An actuator hangs by its eye from a 40 mm wide ankle frame. It pulls with up to 4.6 kN, locked, when the wearer stands on the foot, and rocks through about 15° when the foot is in the air; the pin that holds it must neither turn nor wander in the frame, and must come out for service. Measured from the frame's mid-plane, the reamed 8 mm holes run from 5.1 to 20 mm on both sides, and the eye's bronze bush, 8.02 mm in bore and 10 mm long, sits in the middle. A lug on the inner face projects 2 mm, its edge 5.15 mm from the pin's axis, and a cover on each side bears on the pin's end at 22.5 mm and is fastened there by an M3 screw. It works in sweat; 500 a year.

I choose 420 stainless because it rusts far less than plain steel and can be hardened where the bush rubs. The salt in sweat can still pit it, first in its unhardened ends, so it is passivated after grinding, goes in greased and is looked over at each service. The pin is turned, flatted and tapped, then hardened in its middle and ground to 7.99 mm, so that a hand can push it through the frame. In double shear it sees 4600 / (2 × 50) = 46 MPa. Bending is harder on it: with each cheek's push taken at the middle of its 14.9 mm, which is the worst case, 2300 × (7.45 + 0.1 + 2.5) = 23 100 N mm on a section modulus of 50 mm³ make about 460 MPa. Hardened 420 yields above 1000 MPa; the hardening must run 5 mm into each cheek, beyond which less than 160 MPa is left.

The head is 13 mm across and 2.5 mm thick, with a flat 5 mm from the axis. The flat lies under the frame's lug with 0.15 mm to spare, which stops the pin within 3° either way. Inside that play the covers, screwed tight against its ends, hold it against the light friction of an eye that rocks only in the air. So the wear stays between pin and bush and the frame's holes keep their size. At the other end a groove of 6 mm diameter takes a standard clip, which a fitter can pull off.

Head and tail both end 22.5 mm from the mid-plane, where the covers bear. An M3 hole in each end, threaded 7.5 mm deep, lets the pin carry the cover screws and saves separate bosses on the frame.

CAD program (build123d, mm):

```python
"""Upper pin. Its head and a clip keep it in, and the frame's lug keeps it from turning. The two upper cover screws go into its ends.
z = 0 is the frame's face under the head, 20 mm from the mid-plane; z runs toward the clip, and -x points to the lug."""

import math
from typing import NamedTuple
from build123d import *

UP = (0, 0, 1)
DOWN = (0, 0, -1)
COARSE = {2: 0.4, 2.5: 0.45, 3: 0.5, 4: 0.7, 5: 0.8, 6: 1, 8: 1.25, 10: 1.5}


class Drilling(NamedTuple):
    """A hole from the face at `at`. With `thread` it is tapped that deep to the size d; `mouth` is its countersink's diameter."""
    at: tuple
    along: tuple
    d: float
    depth: float
    thread: float = 0
    fine: float = 0
    reamed: bool = False
    mouth: float = 0
    through: bool = False

    @property
    def pitch(self):
        return self.fine or COARSE[self.d]


def tan(degrees):
    return math.tan(math.radians(degrees))


PUSH = 0.01
FRAME_W = 40
PIN_D = 8
PIN_FLAT = 5
CLEVIS_W = 24
PIN_HEAD_D = 13
PIN_TAIL = 2.5
PIN_GROOVE, UPPER_PIN_GROOVE = ((grip + 0.1, grip + 0.85) for grip in (CLEVIS_W, FRAME_W))  # DIN 6799
UPPER_PIN_HOLES = [Drilling((0, 0, -PIN_TAIL), UP, 3, 9, thread=7.5), Drilling((0, 0, FRAME_W + PIN_TAIL), DOWN, 3, 9, thread=7.5)]


def profile(points, plane=Plane.XZ):
    """A closed outline through (u, v) or (u, v, corner radius)."""
    with BuildSketch(plane) as sketch:
        Polygon(*[p[:2] for p in points], align=None)
        for u, v, *radius in points:
            if radius:
                fillet(sketch.vertices().sort_by_distance((u, v, 0))[0], radius[0])
    return sketch.sketch


def drill(holes):
    """Cuts a list of Drillings. A blind thread has its core hole and the drill's point beyond it."""
    for hole in holes:
        r, lip = hole.d / 2, max(hole.mouth, hole.d) / 2
        wall = [(0, -1), (lip, -1), *([(lip, 0), (r, lip - r)] if hole.mouth else [])]
        if hole.thread and not hole.through:
            core = r - hole.pitch / 2
            wall += [(r, hole.thread), (core, hole.thread), (core, hole.depth), (0, hole.depth + core * tan(20))]
        else:
            wall += [(r, hole.depth + 0.2 * hole.through), (0, hole.depth + 0.2 * hole.through)]
        place = Plane(hole.at, z_dir=hole.along)
        revolve(profile(wall, Plane(hole.at, place.x_dir, -place.y_dir)), Axis(hole.at, hole.along), mode=Mode.SUBTRACT)


def headed_section(d, head_d, head, tail):
    """Half the section of a ground pin whose head ends at z = 0, with a relief for the wheel; `tail` finishes it."""
    r = d / 2
    return profile([(0, -head), (head_d / 2 - 0.4, -head), (head_d / 2, 0.4 - head), (head_d / 2, 0), (r - 0.3, 0), (r - 0.3, 1), (r, 1), *tail(r)])


def head_flat(off):
    """Cuts a flat on the -x side of a pin's head."""
    with Locations((-off, 0, 0)):
        Box(off, 4 * off, off, align=(Align.MAX, Align.CENTER, Align.MAX), mode=Mode.SUBTRACT)


def clevis_pin_section(grip, head, groove):
    (a, b), end = groove, grip + PIN_TAIL
    return headed_section(PIN_D - PUSH, PIN_HEAD_D, head, lambda r: [(r, a), (3, a), (3, b), (r, b), (r, end - 0.5), (r - 0.5, end), (0, end)])


with BuildPart() as pin:
    revolve(clevis_pin_section(FRAME_W, PIN_TAIL, UPPER_PIN_GROOVE), Axis.Z)
    head_flat(PIN_FLAT)
    drill(UPPER_PIN_HOLES)

result = pin.part
```
